The front end of a hand-held induction heating head's body carries the transformer behind it, takes a 100 N pull on the head, and faces a brazing-hot pipe 28 mm ahead; 150 are needed a year. Measured from its front face (x back) and the head's axis (y right, z up), two copper pads, each 18.5 x 16 mm with 2.5 mm corners, centre on y 0 and 20, z 3 and end at x = 1, where the coil's equal feet must be located; their blocks start at x = 4 and reach 38 mm from the axis, or 41 mm behind x = 15. Also reaching the blocks are a clamp bar's heel (16 mm wide, z 25.5 to 28, about y 10), M4 studs at y -0.5 and 20.5, z 17, a 5 mm spring midway, and M3 screws at y -7.5 and 15, z -10, while a third M3 screw at y -21, z 16 ends in this part and the 95 mm barrel enters to x = 28.

Most of this part is a round shell, so it is printed in ASA with its front face on the bed. The outside widens from 84 to 100 mm over 12 mm of length, about 34° from the axis, which prints without support.

The front wall is 4 mm thick, the distance from its face to the blocks. One window, 38.9 x 16.4 mm, takes both pads with 0.2 mm play all round. Since the pads end 1 mm below the face, the coil's feet drop into the same window and are located by it.

The heel has its own 17 x 3.5 mm opening, so the clamp force goes into copper and not into plastic that creeps when warm. Studs, spring and block screws get clearance holes. The third screw gets a 9 mm boss, 12 mm long from the front face, with a 4 mm hole for a brass insert.

Behind, a 95.4 mm socket 10 mm deep takes the barrel against a shoulder, with room for glue.

The model, in OpenSCAD:

```openscad
// Nose.

$fn = 96;

NOSE_R = 42;
BAND_R = 50;
BARREL_R = 47.5;
BAND_X = 24;
SEAM_X = 38;
FRONT_WALL = 4;
PLAY = 0.2;
M3_CLEAR = 3.4;
M4_CLEAR = 4.5;
SOCKET_R = 45;
BOND_X = 28;
BOSS_L = 12;
PORT_Y = 10;
POLE_GAP = 1.5;
PAD_Z = [-5, 11];
PAD_R = 2.5;
BLOCK_SCREWS = [[-7.5, -10], [15, -10]];
NOSE_SCREW = [-21, 16];
BAR_Z = [3, 28];
STUD_Y = 10.5;
STUD_Z = 17;
HEEL_W = 16;
HEEL_Z = 25.5;
SPRING_POCKET = 5.6;
POLE_W = 2 * PORT_Y - POLE_GAP;
PAD_H = PAD_Z[1] - PAD_Z[0];
SIDES = [-1, 1];
STUDS = [for (s = SIDES) [PORT_Y + s * STUD_Y, STUD_Z]];
eps = 0.01;

function unit(v) = v / norm(v);

// arc of radius r that rounds corner p between its neighbours a and b
function fillet(a, p, b, r, steps = 16) =
    let (
        u = unit(a - p),
        v = unit(b - p),
        half = acos(u * v) / 2,
        c = p + unit(u + v) * r / sin(half),
        from = p + u * r / tan(half) - c,
        to = p + v * r / tan(half) - c,
        start = atan2(from.y, from.x),
        sweep = atan2(cross(from, to), from * to)
    )
    [for (i = [0:steps])
        let (t = start + sweep * i / steps)
        c + r * [cos(t), sin(t)]];

// [x, radius]
section = [
    [0, 0], [FRONT_WALL, 0], [FRONT_WALL, 38.8], [10, 38.8],
    [20, SOCKET_R], [BOND_X, SOCKET_R], [BOND_X, BARREL_R + PLAY],
    [SEAM_X, BARREL_R + PLAY], [SEAM_X, BAND_R - 1], [SEAM_X - 3, BAND_R],
    each fillet([SEAM_X - 3, BAND_R], [BAND_X, BAND_R], [12, NOSE_R], 5),
    each fillet([BAND_X, BAND_R], [12, NOSE_R], [3, NOSE_R], 12),
    each fillet([12, NOSE_R], [3, NOSE_R], [0, NOSE_R - 2.5], 3),
    [0, NOSE_R - 2.5],
];

// extrudes a [y, z] outline along +x
module along_x(length) {
    rotate([90, 0, 90])
        linear_extrude(length)
            children();
}

module nose() {
    rotate([0, 90, 0])
        rotate_extrude($fn = 360)
            polygon([for (p = section) [p.y, p.x]]);
}

module boss() {
    along_x(BOSS_L)
        translate(NOSE_SCREW)
            circle(4.5);
}

module pads() {
    translate([PORT_Y, (PAD_Z[0] + PAD_Z[1]) / 2])
        offset(r = PAD_R)
            offset(delta = -PAD_R)
                square([2 * (POLE_W + PLAY) + POLE_GAP, PAD_H + 2 * PLAY], center = true);
}

// the bar's heel passes through, so that no printed wall is clamped
module heel() {
    translate([PORT_Y, (HEEL_Z + BAR_Z[1]) / 2])
        square([HEEL_W + 1, BAR_Z[1] - HEEL_Z + 1], center = true);
}

module holes() {
    for (p = STUDS)
        translate(p) circle(d = M4_CLEAR);
    translate([PORT_Y, STUD_Z]) circle(d = SPRING_POCKET);
    for (p = BLOCK_SCREWS)
        translate(p) circle(d = M3_CLEAR);
    translate(NOSE_SCREW) circle(2);
}

difference() {
    union() {
        nose();
        boss();
    }
    translate([-eps, 0, 0])
        along_x(BOSS_L + 2 * eps) {
            pads();
            heel();
            holes();
        }
}
```
